Each corner of a gripper's frame has an upright, and you are designing it. Heights are from the top of the long tube on which it stands; that tube is 30 mm square with a 2 mm wall.

A sloping tube of the same section meets the upright's top. Their centrelines cross at 190.4 mm, and the slope rises inward at 36° to the horizontal. A bearing block lies against the upright's inner side. It has two M6 threads, 17 mm deep, on the upright's centreline at 98 and 142 mm. Only the outer side can be reached with a key.

With the arm braking, the post is pulled with 800 N and bent by 110 N m at both ends, in opposite senses. The block pushes it with up to 700 N. Four per gripper, so 2,000 a year, painted or not as you choose; it gets wet.

A piece of 30 × 30 × 2 mm S235 tube matches both neighbours. The foot is sawn square. The top is cut at 27°, half the 54° by which the slope turns from the post's line, so both tubes show the same cut face and weld all round. The centreline is 190.4 mm long.

The block is screwed on through the inner wall alone: two 6.6 mm holes there, and opposite them two 11 mm holes in the outer wall, through which the 10 mm screw heads and the key pass. The screws clamp one 2 mm wall and cannot crush the tube.

At the ends, 110,000 / 1,810 mm³ + 800 / 214 mm² = 65 MPa. The holes leave about 1,300 mm³, but the bending is smaller there. With the block's push it is about 75 N m at the upper hole, or 62 MPa with the pull. The holes are drilled in a jig before welding.

Because it gets wet, the post is painted, together with the frame once that is welded, but paint does not reach the inside of the post. Without a drain, water that enters by the 11 mm holes would stand up to 92 mm deep on the closed foot, and rust the 2 mm wall from within. So a 6 mm drain hole goes through one side wall, between the inner and outer walls, on the centreline and 8 mm above the foot. Bending hardly stresses the wall there. The hole's lower edge is 5 mm up, to clear the weld; at most that depth of water stays, and dries out through the open holes.

The model, in build123d:

```python
"""End post, drawn lying down: x is the height above the long tube, and +y points to the post's inner side."""

import math
from collections import namedtuple
from build123d import *

X, Y, Z = Vector(1, 0, 0), Vector(0, 1, 0), Vector(0, 0, 1)
Holes = namedtuple("Holes", "mouths out d depth kind")


def polar(r, angle, centre=(0, 0)):
    return centre[0] + r * math.cos(math.radians(angle)), centre[1] + r * math.sin(math.radians(angle))


def grid(us, vs):
    return [(u, v) for u in us for v in vs]


def both(*values):
    return [s * v for v in values for s in (-1, 1)]


PITCH = {3: 0.5, 4: 0.7, 5: 0.8, 6: 1, 8: 1.25, 10: 1.5, 12: 1.75, 16: 2, 20: 1.5, 24: 3}  # coarse, but for M20, which is fine
CLEAR = {3: 3.4, 4: 4.5, 5: 5.5, 6: 6.6, 8: 9, 10: 11, 12: 13.5, 16: 17.5, 24: 26}
LEAD_IN = 1
DRILL_POINT, JIG_POINT = 140, 118
PEDESTAL_HIGH = 1300
TOP_THICK = 30
LEG, BEAM, PEDESTAL_WALL, LEG_AT = 180, 150, 6, 350
FOOT_THICK = 20
DOG = 45
DOG_LONG = 305
DOG_HEEL = 25
DOG_PIN = (20, 100)
MAST = 60
MAST_WALL = 4
MAST_FROM = -185
MAST_TO = 275
MAST_SCREWS, MAST_HOLES = (-168, -138), (15, 95)
BAR, BAR_WALL = 30, 2
TRUSS_Y, TRUSS_END, TRUSS_UNDER, TRUSS_TOP, TRUSS_KNEE, TRUSS_SLOPE, POST_X = 275, 610, -285, 45, -57, 36, 190
TRUSS_RIDGE = TRUSS_END - (TRUSS_TOP - TRUSS_KNEE) / math.tan(math.radians(TRUSS_SLOPE))
ADAPTER_SCREWS = grid(both(POST_X), both(30, 95))
RAIL_Y = 110
RAIL_END = 575
RAIL_SCREWS = (505, 532, 559)
HEAD = (215, 340, 35)
HEAD_PITCH = 375
HEAD_WALL = 24
HOOK_Z = -135
RAM_Z = -185
EJECTOR_SCREWS = (-28, -62)
ISLAND_X = 370
ISLAND_SCREWS = both(50)
BLOCK_SCREWS = both(22)
HEAD_SCREWS = grid(both((HEAD[0] - HEAD_WALL) / 2), both(RAIL_Y))


def turned(profile):
    """A closed profile of (diameter, z) revolved about z."""
    return Solid.revolve(Face(Wire.make_polygon([(d / 2, 0, z) for d, z in profile])), 360, Axis.Z)


def drilled_to(h):
    """The drill that a hole takes, and the depth of its full diameter."""
    if h.kind.startswith("tap"):
        return round(h.d - PITCH[h.d], 2), h.depth + (3 * PITCH[h.d] if h.kind == "tap" else 0)
    return (h.d - 0.3, h.depth + 2) if h.kind == "ream" else (h.d, h.depth)


def cut_holes(*patterns):
    """Cuts patterns of holes in the piece that is being built."""
    for h in patterns:
        wall = [(h.d + 2 * LEAD_IN, 0), (h.d, -LEAD_IN)] if h.kind == "seat" else [(h.d, 0)]
        wall.append((h.d, -h.depth))
        d, deep = drilled_to(h)
        if h.kind in ("tap", "ream"):
            wall += [(d, -h.depth), (d, -deep)]
        point = d / 2 / math.tan(math.radians((JIG_POINT if h.kind in ("blind", "dowel") else DRILL_POINT) / 2)) if h.kind in ("tap", "ream", "blind", "dowel") else 0
        tool = turned([(0, 0), *wall, (0, -deep - point)])
        add([Plane(mouth, z_dir=h.out).location * tool for mouth in h.mouths], mode=Mode.SUBTRACT)


Sawn = namedtuple("Sawn", "side wall long mitres holes", defaults=[(0, 0), ()])
KNEE_MITRE, RIDGE_MITRE = (90 - TRUSS_SLOPE) / 2, TRUSS_SLOPE / 2
KNEE = (TRUSS_END - BAR / 2, TRUSS_KNEE - BAR / 2 * math.tan(math.radians(KNEE_MITRE)))
RIDGE = (TRUSS_RIDGE - BAR / 2 * math.tan(math.radians(RIDGE_MITRE)), TRUSS_TOP - BAR / 2)
POST_FROM, TRUSS_GAP = TRUSS_UNDER + BAR, 2 * TRUSS_Y - BAR


def across(xs, out, side, d, depth=None, kind="drill"):
    return Holes([tuple(X * x + out * side / 2) for x in xs], out, d, depth or side, kind)


def inside_screws(xs, out, side, wall, d, access):
    """Holes for screws that clamp one wall of a tube; their heads pass through the wall opposite."""
    return [across(xs, out, side, CLEAR[d], wall), across(xs, -out, side, access, wall)]


SAWN = {
    "Pedestal leg": Sawn(LEG, PEDESTAL_WALL, PEDESTAL_HIGH - TOP_THICK - FOOT_THICK),
    "Pedestal beam": Sawn(BEAM, PEDESTAL_WALL, 2 * LEG_AT - LEG, holes=[across([LEG_AT - LEG / 2], -Z, BEAM, 8, PEDESTAL_WALL)]),
    "Hose mast": Sawn(MAST, MAST_WALL, MAST_TO - MAST_FROM, holes=[*inside_screws([y - MAST_FROM for y in MAST_SCREWS], Y, MAST, MAST_WALL, 10, 18), across([y - MAST_FROM for y in MAST_HOLES], -Z, MAST, 11, MAST_WALL)]),
    "Stop dog": Sawn(DOG, 0, DOG_LONG, holes=[across([DOG_HEEL], Z, DOG, DOG_PIN[0] + 0.25)]),
    "Bottom chord": Sawn(BAR, BAR_WALL, 2 * TRUSS_END),
    "End post": Sawn(BAR, BAR_WALL, KNEE[1] - POST_FROM, (0, -KNEE_MITRE), [*inside_screws([HOOK_Z + z - POST_FROM for z in BLOCK_SCREWS], Y, BAR, BAR_WALL, 6, 11), across([8], -Z, BAR, 6, BAR_WALL)]),  # the last hole drains the foot
    "Sloping chord": Sawn(BAR, BAR_WALL, math.dist(KNEE, RIDGE), (KNEE_MITRE, -RIDGE_MITRE)),
    "Top chord": Sawn(BAR, BAR_WALL, 2 * RIDGE[0], (RIDGE_MITRE, -RIDGE_MITRE), inside_screws([RIDGE[0] - ISLAND_X + x for x in ISLAND_SCREWS], -Z, BAR, BAR_WALL, 6, 11)),
    "Inner post": Sawn(BAR, BAR_WALL, TRUSS_TOP - BAR - POST_FROM, holes=[*inside_screws([z - POST_FROM for z in EJECTOR_SCREWS], Z, BAR, BAR_WALL, 6, 11), across([RAM_Z - POST_FROM], Z, BAR, 12.1)]),
    "Cross tube": Sawn(BAR, BAR_WALL, TRUSS_GAP, holes=[across([30], -Z, BAR, 4, BAR_WALL)]),
    "Cross bar": Sawn(BAR, 0, TRUSS_GAP, holes=[across([TRUSS_GAP / 2 + y for x, y in ADAPTER_SCREWS if x > 0], -Z, BAR, 8, 18, "tap")]),
    "Head rail": Sawn(BAR, 0, 2 * RAIL_END, holes=[across([RAIL_END + x for x in both(*RAIL_SCREWS)], -Z, BAR, 8, 19, "tap"),
                                                   across([RAIL_END + k * HEAD_PITCH + x for k in (-1, 0, 1) for x, y in HEAD_SCREWS if y > 0], Z, BAR, 7)])}
name = "End post"

bar = SAWN[name]
with BuildPart() as part:
    with BuildSketch(Plane.YZ.offset(-bar.side)):
        if bar.wall:
            RectangleRounded(bar.side, bar.side, 2 * bar.wall)
            RectangleRounded(bar.side - 2 * bar.wall, bar.side - 2 * bar.wall, bar.wall, mode=Mode.SUBTRACT)
        else:
            Rectangle(bar.side, bar.side)
    extrude(amount=bar.long + 2 * bar.side)
    split(bisect_by=Plane((0, 0, 0), z_dir=(*polar(1, -bar.mitres[0]), 0)))
    split(bisect_by=Plane((bar.long, 0, 0), z_dir=(*polar(-1, -bar.mitres[1]), 0)))
    cut_holes(*bar.holes)

result = part.part
```
